- Body of an oil-filled tow swivel. It holds the bearings in which the cable's spindle turns.
- Datum: the fork's shoulder = 0, toward the cable positive. The neighbours at both ends are 90 mm across.
- Fork: a 66 mm land 25 long, then M64 × 2, ending at 47. A 60 × 3.53 O-ring sits in the land, centred at 17.4.
- Ball bearing 6205 (25 × 52 × 15) from 67 to 82; thrust bearing 51205 (25 × 47 × 15) from 92 to 107. A 42 mm spindle collar turns between them.
- Beyond them the spindle is 24.5 mm, ground, sealed by a 24 × 3.53 O-ring and guided by a pressed bush, 31 mm outside. The bush's 3.8 mm flange must clear a turning face at 149.
- Pull: 30 kN through the thrust bearing, toward the cable.
- Oil 0.7 bar over the sea.
- Yearly number: one.

All seats must share one axis, so the barrel is turned from 316 bar, 90 mm across. It is 145 long, which leaves the bush's flange 0.2 mm from the turning face.

The bore steps down toward the cable, so both bearings go in from the fork's end. The 6205 sits in 52.02 mm and centres the spindle. The thrust bearing has a loose 47.5 mm seat, so it carries pull only and doesn't fight the other for the centre.

The pull goes from the thrust floor through the wall to the thread. The smallest section on that path, 90 outside and 64.5 inside, has 3,090 mm²: 10 MPa.

The spindle's O-ring groove is 30.7 mm across, which squeezes the 3.53 mm cord by 12%, little enough to turn. The mouth is opened to 68 mm for 11 mm, so the fork's O-ring passes the M6 locking screw's hole untouched. A blind 8 mm hole takes a pin spanner.

CAD program (OpenSCAD, mm):

```openscad
// Swivel barrel. The fork's shoulder, 0 in the brief, lies at z = 165 here; z rises toward the cable.

$fn = 180;
eps = 0.1;

CORE_6 = 5;
RUN_PLAY = 0.06;
SWIVEL_D = 90;
BARREL_Z = 165;
BARREL_END = 310;
SPIGOT_D = 66;
SPIGOT_LAND = 25;
SPIGOT_L = 47;
SPIGOT_THREAD = 64;
SPIGOT_MOUTH = [68, 11];
LOCK_AT = 7;
RADIAL_D = 52;
THRUST_D = 47;
RADIAL_ZS = [232, 247];
THRUST_ZS = [257, 272];
RADIAL_SEAT = RADIAL_D + 0.02;
THRUST_SEAT = THRUST_D + 0.5;
LAND_D = 24.5;
PASSAGE_D = LAND_D + 0.3;
SPANNER_D = 8;
ROD_GROOVE = [30.7, 279];  // the turning seal is squeezed 12%
ROD_GROOVE_W = 4.8;
SWIVEL_BUSH = [31, 292];
FORK_END = BARREL_Z + SPIGOT_L;

// The bore for the fork's land and thread, from the floor of its relief out to its mouth at z.
function spigot_seat(z) =
    let (floor_z = z + SPIGOT_L + 8, relief = SPIGOT_THREAD + 0.5,
         mouth_d = SPIGOT_MOUTH[0], mouth_l = SPIGOT_MOUTH[1])
    [
        [relief, floor_z],
        [relief, floor_z - 5],
        [SPIGOT_THREAD, floor_z - 5],
        [SPIGOT_THREAD, z + SPIGOT_LAND + 2],
        [SPIGOT_D, z + SPIGOT_LAND + 1],
        [SPIGOT_D, z + mouth_l + 3],
        [mouth_d, z + mouth_l],
        [mouth_d, z]
    ];

BEARING_SEATS = [
    [THRUST_SEAT, THRUST_ZS[1]],
    [THRUST_SEAT, THRUST_ZS[1] - 6],
    [THRUST_D + 1.5, THRUST_ZS[1] - 7],
    [THRUST_D + 1.5, RADIAL_ZS[1] + 0.5],
    [RADIAL_SEAT, RADIAL_ZS[1] + 0.5]
];

// A turned outline from [diameter, z] pairs.
module turned(points) {
    rotate_extrude()
        polygon([for (p = points) [p[0] / 2, p[1]]]);
}

module bore(d, depth) {
    translate([0, 0, -eps])
        cylinder(d = d, h = depth + eps);
}

// An M6 thread through a wall, for a set screw.
module lock_hole(z, wall) {
    translate([0, SWIVEL_D / 2, z])
        rotate([90, 0, 0]) {
            bore(CORE_6, wall + 6);
            bore(6, wall + 3);
        }
}

module spanner_hole(z, depth = SPANNER_D) {
    translate([-SWIVEL_D / 2, 0, z])
        rotate([0, 90, 0])
            bore(SPANNER_D, depth);
}

module rod_groove(d, z) {
    translate([0, 0, z])
        cylinder(d = d, h = ROD_GROOVE_W);
}

difference() {
    turned(concat(
        [
            [SWIVEL_D - 2, BARREL_Z],
            [SWIVEL_D, BARREL_Z + 1],
            [SWIVEL_D, BARREL_END - 1],
            [SWIVEL_D - 2, BARREL_END],
            [SWIVEL_BUSH[0] + 2, BARREL_END],
            [SWIVEL_BUSH[0], BARREL_END - 1],
            SWIVEL_BUSH,
            [PASSAGE_D, SWIVEL_BUSH[1]],
            [PASSAGE_D, THRUST_ZS[1]]
        ],
        BEARING_SEATS,
        [
            [RADIAL_SEAT, FORK_END + 9],
            [RADIAL_D + 2, FORK_END + 8]
        ],
        spigot_seat(BARREL_Z)
    ));
    rod_groove(ROD_GROOVE[0], ROD_GROOVE[1]);
    lock_hole(BARREL_Z + LOCK_AT, floor((SWIVEL_D - SPIGOT_D + RUN_PLAY) / 2));
    spanner_hole(BARREL_END - 15);
}
```
